Half of a powered knee's flat chain case, this shell leads 90 N·m, 2.3 kN of chain pull and a 115 kg wearer into the shank. From the knee axis (x forward, y up, mm) it holds a 42 × 12 bearing at (0, 0); bearing mounts with 25 spigots and 40 flanges at (12.5, −76.7) and (−17.1, −137.1); a 37 motor cup at (−76.2, −176.4); 8 mm bushes at (−93, −222) and (38, −178); a 5 mm pin at (−57, −201); a bracket on M4 screws at (−14.3, −35.9), (0.9, −28.2), (20.5, −18.2) and (33, −11.8); and a battery tray on M3 screws at (−2.3, −170.7), (20, −135), (−9.9, −62.1) and (−33.8, −100.3). An 8 mm pin circling at radius 28 must stop at 47.5° and 172.5°, the lid meets the shell 19.5 mm behind its outer face, and five are made a year.

Bearing seats, motor and bracket must stay in line under chain pull, so they share one piece. At five a year it is milled from 7075-T6 plate in two set-ups and anodised.

The outer floor is 1.5 mm and the wall 1.8 mm at the lid. Each deeper level stands 0.25 mm farther in, which keeps the cutter's shank off the wall. Pocket corners have a 3.5 mm radius.

Such thin skins cannot take the load alone. Three ribs, 6 mm wide and 8.5 mm high, do: one from the knee bearing's boss to the nearest bearing mount, and two from the bracket's outer screws to lid screws. Ribs of 2.5 mm tie the other mounts together.

The stop pin lands in round seats cut into two heavy ribs, so it bears on an area and not a line. Recesses 4 mm deep sink the mounts' flanges. Six M3 threads and two dowels locate the lid.

CAD program (CadQuery, mm):

```python
"""Knee right shell, drawn from the ankle axis: the knee axis stands at (40, 418), the outer face at z = -18 and the lid's joint at z = -37.5."""

import math
import cadquery as cq

KNEE_AT = (40, 418)
SHANK_LEAN, THIGH_LEAN = 49, 20
KNEE_BENT, KNEE_LIMITS = 75, (-5, 120)
PRESS = 0.02
SLIP = 0.04
LEAD = 0.4
PITCH = {2: 0.4, 2.5: 0.45, 3: 0.5, 4: 0.7, 6: 1.0, 8: 1.25}
CLEAR = {2: 2.2, 2.5: 2.9, 3: 3.4, 4: 4.5, 6: 6.6}
CORNER = 3.5  # inside radius of milled pockets
FACE = -18
DECK = -28
RIB_TOP = -34.5
SPLIT = -37.5
WALL, FLOOR, SHELL_ROUND, RIB, STEP = 1.8, 1.5, 4, 1.5, 0.25
STRUT = 5  # the ribs that take the wearer's weight and the output chain's pull off each joint's boss
BRACKET_SCREW_SEAT = -23
BRACKET_SCREW_WELL = 7.5
SCREW_BOSS = 4.2
DOWEL, DOWEL_LENGTH, DOWEL_VENT = 3, 10, 2
JOINT_BEARING = (20, 42, 12)
JOINT_SEAT, JOINT_LIP, JOINT_BOSS = -32, 38, 23
OUTPUT_CHAIN_PITCH, FINE_CHAIN_PITCH = 6.35, 4.7625
PINION_TEETH = 8
SMALL_PULLEY = 13
LARGE_PULLEY = 73.5
BELT_LENGTH = 290
STOP_RADIUS = 28
STOP_PIN = 8
STOP_RIB, STOP_CRADLE = 8, 2
THROW, MOTOR_THROW = 1, 2
SPIGOT_LENGTH = 6
FLANGE = 2
ECCENTRIC_SPIGOT, ECCENTRIC_FLANGE, ECCENTRIC_SCREWS = 25, 40, 16
HOUSING = 37
HOUSING_FLANGE = 41
HOUSING_SCREWS = 23.1
HOUSING_PROUD = 0.1
SHIELD_LEGS = (28, 112)
LINK_PINS, LINK_REACH = [(-39, 187), (64, 231)], (-14, 9)
LUG = 8
PIN = 5
BUSH = 8
LINK_PLAY = 0.05
BUSH_FLANGE = (11, 1)
LINK_WIDTH = 18
FORK_RADIUS = 9.4
SPRING_WIDTH = LINK_WIDTH + 2 * BUSH_FLANGE[1]
FORK = SPRING_WIDTH + 2 * LINK_PLAY
SPRING_AT, SPRING_SPAN = (-17, 201), 32
SPRING_EYE = 4.5
SHELL_THREAD = 10
FIXING_THREAD = 6.5
BATTERY_AT = (36, 305)
BATTERY_ANGLE = 58
TRAY_SCREWS = [(-48, -32), (-6, -32), (40, 32), (-5, 32)]
KEY_HOLE, KEY_HOLE_RADIUS = 8, 28  # lines up with the inner alignment screw when the wearer sits


def polar(radius, angle, about=(0, 0)):
    return about[0] + radius * math.cos(math.radians(angle)), about[1] + radius * math.sin(math.radians(angle))


def heading(a, b):
    return math.degrees(math.atan2(b[1] - a[1], b[0] - a[0]))


def turned(point, angle, about=(0, 0)):
    """A point of a frame that stands at about, turned by angle."""
    return polar(point[1], angle + 90, polar(point[0], angle, about))


def meet(a, from_a, b, from_b):
    """The point at the given distances from a and b, left of the line between them."""
    span = math.dist(a, b)
    return polar(from_a, heading(a, b) + math.degrees(math.acos((from_a**2 + span**2 - from_b**2) / (2 * from_a * span))), a)


def band(wheels, grow=0.0):
    """The outline of a band laid anticlockwise round (centre, radius) wheels; a negative radius presses from outside."""
    wheels = [(c, r + grow) for c, r in wheels]
    pairs = list(zip(wheels, wheels[1:] + wheels[:1]))
    normals = [heading(a, b) - math.degrees(math.acos((ra - rb) / math.dist(a, b))) for (a, ra), (b, rb) in pairs]
    path = cq.Workplane("XY").moveTo(*polar(wheels[0][1], normals[-1], wheels[0][0]))
    for k, ((a, ra), (b, rb)) in enumerate(pairs):
        on, off = normals[k - 1], normals[k]
        wrap = (off - on) % 360 if ra > 0 else -((on - off) % 360)
        path = path.threePointArc(polar(ra, on + wrap / 2, a), polar(ra, off, a)).lineTo(*polar(rb, off, b))
    return path.close().val()


def pitch_radius(pitch, teeth):
    return pitch / 2 / math.sin(math.pi / teeth)


def centres(length, large, small, large_round, small_round):
    """Shaft distance at which a loop of this length lies taut on wheels of these radii and circumferences."""
    span = length / 3
    for _ in range(40):
        slant = math.asin((large - small) / span)
        span += (length - 2 * span * math.cos(slant) - (large_round + small_round) / 2 - (large_round - small_round) * slant / math.pi) / 2
    return span


def stage(pitch, teeth, links):
    """Shaft distance of a chain stage."""
    large, small = pitch_radius(pitch, teeth), pitch_radius(pitch, PINION_TEETH)
    return centres(links * pitch, large, small, teeth * pitch, PINION_TEETH * pitch)


BELT_SPAN = centres(BELT_LENGTH, LARGE_PULLEY / 2, SMALL_PULLEY / 2, math.pi * LARGE_PULLEY, math.pi * SMALL_PULLEY)

# the places of the drive unit's shafts, eccentrics and stops
toward, motor, clamp_angle = -80, (-35, 240), 70
chain_shaft = polar(stage(OUTPUT_CHAIN_PITCH, 39, 50), toward, KNEE_AT)
belt_shaft = meet(chain_shaft, stage(FINE_CHAIN_PITCH, 52, 62), motor, BELT_SPAN)
across = [(chain_shaft, toward + 90), (belt_shaft, heading(chain_shaft, belt_shaft) - 90)]
eccentrics = [(polar(-THROW, angle, shaft), angle) for shaft, angle in across]
mounts = [at for at, _ in eccentrics]
right_screws = [polar(side * ECCENTRIC_SCREWS, angle + 90, at) for at, angle in eccentrics for side in (1, -1)]
housing = polar(-MOTOR_THROW, heading(belt_shaft, motor) + 90, motor)
housing_screws = [polar(side * HOUSING_SCREWS, clamp_angle, housing) for side in (1, -1)]
shield_angle = heading(belt_shaft, chain_shaft)
shield_screws = [polar(SHIELD_LEGS[0], shield_angle + side * SHIELD_LEGS[1], belt_shaft) for side in (1, -1)]
swing, stop_middle = [a - KNEE_BENT for a in KNEE_LIMITS], 110
stop_angle = stop_middle - sum(swing) / 2
stops = [(stop_angle + end, side) for end, side in zip(swing, (-1, 1))]

link_pins = [(x + LINK_REACH[0], y + LINK_REACH[1]) for x, y in LINK_PINS]
spring_pin = polar(SPRING_SPAN / 2, 90, SPRING_AT)
screws = [(-55, 214), (0, 231), (55, 253), (86, 385), (11.5, 374), (-29, 295)]
dowels = [(-47, 210), (67, 292)]
bracket_angle = 207
bracket_holes = [turned(p, bracket_angle, KNEE_AT) for p in [(29, 25.5), (12, 25.5), (-10, 25.5), (-24, 25.5)]]
bracket_pins = [turned(p, bracket_angle, KNEE_AT) for p in [(20.5, 25.5), (-17, 25.5)]]
fixings = [turned(p, BATTERY_ANGLE, BATTERY_AT) for p in TRAY_SCREWS]
braced = fixings[3]
key_hole = polar(KEY_HOLE_RADIUS, SHANK_LEAN + THIGH_LEAN + 90, KNEE_AT)
KNEE_END, KNEE_BELLY = 45.5, 45
outline = [
    (link_pins[0], LUG), ((-37, 206), -5), ((-4, 219), 8), ((10, 224), -5), (link_pins[1], LUG), ((120, 250), -60),
    (chain_shaft, KNEE_BELLY), (KNEE_AT, KNEE_END), ((-38, 367), -45), ((-4, 299), 27), (motor, 26)]
struts = [(bracket_holes[0], screws[4]), (bracket_holes[-1], screws[3])]


def prism(sketch, z0, z1):
    return cq.Workplane("XY", origin=(0, 0, z0)).placeSketch(sketch).extrude(z1 - z0)


def lathe(profile, at):
    """Revolves (radius, z) points about upright axes."""
    round_body = cq.Workplane("XZ").polyline(profile).close().revolve(360, (0, 0, 0), (0, 1, 0)).val()
    return cq.Workplane("XY").pushPoints(at).eachpoint(lambda place: round_body.moved(place))


def holes(points, diameter, z0, z1):
    return cq.Workplane("XY", origin=(0, 0, z0)).pushPoints(points).circle(diameter / 2).extrude(z1 - z0)


def seats(points, diameter, mouth, floor):
    """Bores with a lead-in chamfer."""
    r, lead = diameter / 2, math.copysign(LEAD, floor - mouth)
    return lathe([(0, mouth), (r + LEAD, mouth), (r, mouth + lead), (r, floor), (0, floor)], points)


def tapped(points, size, mouth, depth):
    """Blind threads, drilled two pitches deeper."""
    drilled = holes(points, size - PITCH[size], mouth, mouth + depth + math.copysign(2 * PITCH[size], depth))
    return holes(points, size, mouth, mouth + depth).union(drilled)


def reamed(points, diameter, mouth, depth):
    """Blind dowel holes, drilled 1 deeper."""
    drilled = holes(points, round(diameter) - 0.2, mouth, mouth + depth + math.copysign(1, depth))
    return holes(points, diameter, mouth, mouth + depth).union(drilled)


def plain(edge):
    if edge.geomType() == "LINE":
        return cq.Edge.makeLine(edge.startPoint(), edge.endPoint())
    return cq.Edge.makeThreePointArc(edge.startPoint(), edge.positionAt(0.5), edge.endPoint())


def pockets(inside, bosses, ribs=(), step=0.0):
    """What a cutter of the corner radius clears between (centre, radius) bosses and (from, to, width) ribs, its centre staying on inside."""
    reach = cq.Sketch().face(inside)
    for centre, radius in bosses:
        reach = reach.push([centre]).circle(radius + step + CORNER, mode="s").reset()
    for a, b, width in ribs:
        reach = reach.face(band([(a, width / 2), (b, width / 2)], step + CORNER), mode="s")
    cleared = cq.Sketch()
    for face in reach.clean().faces().vals():
        if face.Area() > 15:
            for rim in face.outerWire().offset2D(CORNER):
                cleared = cleared.face(cq.Wire.assembleEdges([plain(edge) for edge in rim.Edges()]))
    return cleared


def room(bosses=(), ribs=(), step=0.0):
    """The inside of a shell; each deeper level stands a step in from the wall, to clear the cutter's shank."""
    pillars = [(at, SCREW_BOSS) for at in screws + dowels] + [(at, FORK_RADIUS + RIB) for at in link_pins] + [(spring_pin, SPRING_EYE + 1 + RIB)]
    return pockets(band(outline, -WALL - step - CORNER), [*pillars, *bosses], ribs, step)


def stop_ribs():
    off = STOP_PIN / 2 - STOP_CRADLE + STEP + STOP_RIB / 2
    return [(turned((10, side * off), angle, KNEE_AT), turned((50, side * off), angle, KNEE_AT), STOP_RIB) for angle, side in stops]


def stop_cradles():
    """Where the stop pin lies at the ends of travel, in a round seat of each rib."""
    return [polar(STOP_RADIUS, angle, KNEE_AT) for angle, _ in stops]


def deck_room():
    """The level of the fine chain, where only the joint's boss and the stop ribs stand."""
    return room([(KNEE_AT, JOINT_BOSS)], stop_ribs(), STEP)


def lightening():
    """The pockets between the right shell's bosses and ribs."""
    bosses = [(KNEE_AT, JOINT_BOSS), (housing, HOUSING_FLANGE / 2 + 1.5), *((at, ECCENTRIC_FLANGE / 2 + 2) for at in mounts)]
    bosses += [(at, 3) for at in fixings + shield_screws + housing_screws + bracket_pins]
    bosses += [(at, 5) for at in bracket_holes]
    spine = [*mounts, housing]
    ribs = [(a, b, RIB) for a, b in zip(spine, spine[1:])] + [(polar(-60, angle, at), polar(60, angle, at), RIB) for at, angle in eccentrics]
    ribs += [(a, b, STRUT) for a, b in [(KNEE_AT, mounts[0]), *struts]]
    return room(bosses, [*ribs, (braced, mounts[0], RIB), *stop_ribs()], 2 * STEP)


# A solid half with its rounded rim, and the forks for the load cell's links and spring
spring_slot = cq.Sketch().face(band([(spring_pin, SPRING_EYE + 1), (SPRING_AT, SPRING_EYE + 1)]))
shell = (
    prism(cq.Sketch().face(band(outline)), SPLIT, FACE)
    .faces(">Z").edges().fillet(SHELL_ROUND)
    .cut(holes(link_pins, 2 * FORK_RADIUS, SPLIT, SPLIT + FORK / 2))
    .cut(prism(spring_slot, SPLIT, SPLIT + FORK / 2))
    .cut(holes(link_pins, BUSH, FACE, SPLIT))
)

shell = (
    shell
    .cut(prism(room(), SPLIT, RIB_TOP))
    .cut(prism(deck_room(), RIB_TOP, DECK))
    .cut(prism(lightening(), DECK, FACE - FLOOR))
)

shell = (
    shell
    .cut(holes([KNEE_AT], JOINT_LIP, FACE, SPLIT))
    .cut(seats([KNEE_AT], JOINT_BEARING[1] - PRESS, FACE, JOINT_SEAT))
    .cut(holes(stop_cradles(), STOP_PIN + SLIP, RIB_TOP, DECK))
    .cut(holes(mounts, ECCENTRIC_FLANGE + 1, FACE, DECK + SPIGOT_LENGTH))
    .cut(seats(mounts, ECCENTRIC_SPIGOT, DECK + SPIGOT_LENGTH, DECK))
    .cut(holes([housing], HOUSING_FLANGE + 0.4, FACE, FACE + HOUSING_PROUD - FLANGE))
    .cut(seats([housing], HOUSING, FACE + HOUSING_PROUD - FLANGE, DECK))
    .cut(holes(right_screws, 3, DECK + SPIGOT_LENGTH, DECK))
    .cut(holes([spring_pin], PIN - PRESS, FACE, SPLIT))
    .cut(holes(screws, 3, SPLIT, SPLIT + SHELL_THREAD))
    .cut(holes(screws, 3 - PITCH[3], SPLIT, FACE))
    .cut(reamed(dowels, DOWEL - PRESS, SPLIT, DOWEL_LENGTH / 2))
    .cut(holes(bracket_holes, CLEAR[4], FACE, DECK))
    .cut(holes(bracket_holes, BRACKET_SCREW_WELL, DECK, BRACKET_SCREW_SEAT))
    .cut(holes(bracket_pins, DOWEL + PRESS, FACE, DECK))
    .cut(tapped(shield_screws, 3, DECK, FIXING_THREAD))
    .cut(tapped(fixings + housing_screws, 3, FACE, -FIXING_THREAD))
    .cut(holes([key_hole], KEY_HOLE, FACE, DECK))
    .cut(holes(dowels[:1], DOWEL_VENT, FACE, SPLIT))
)

result = shell
```
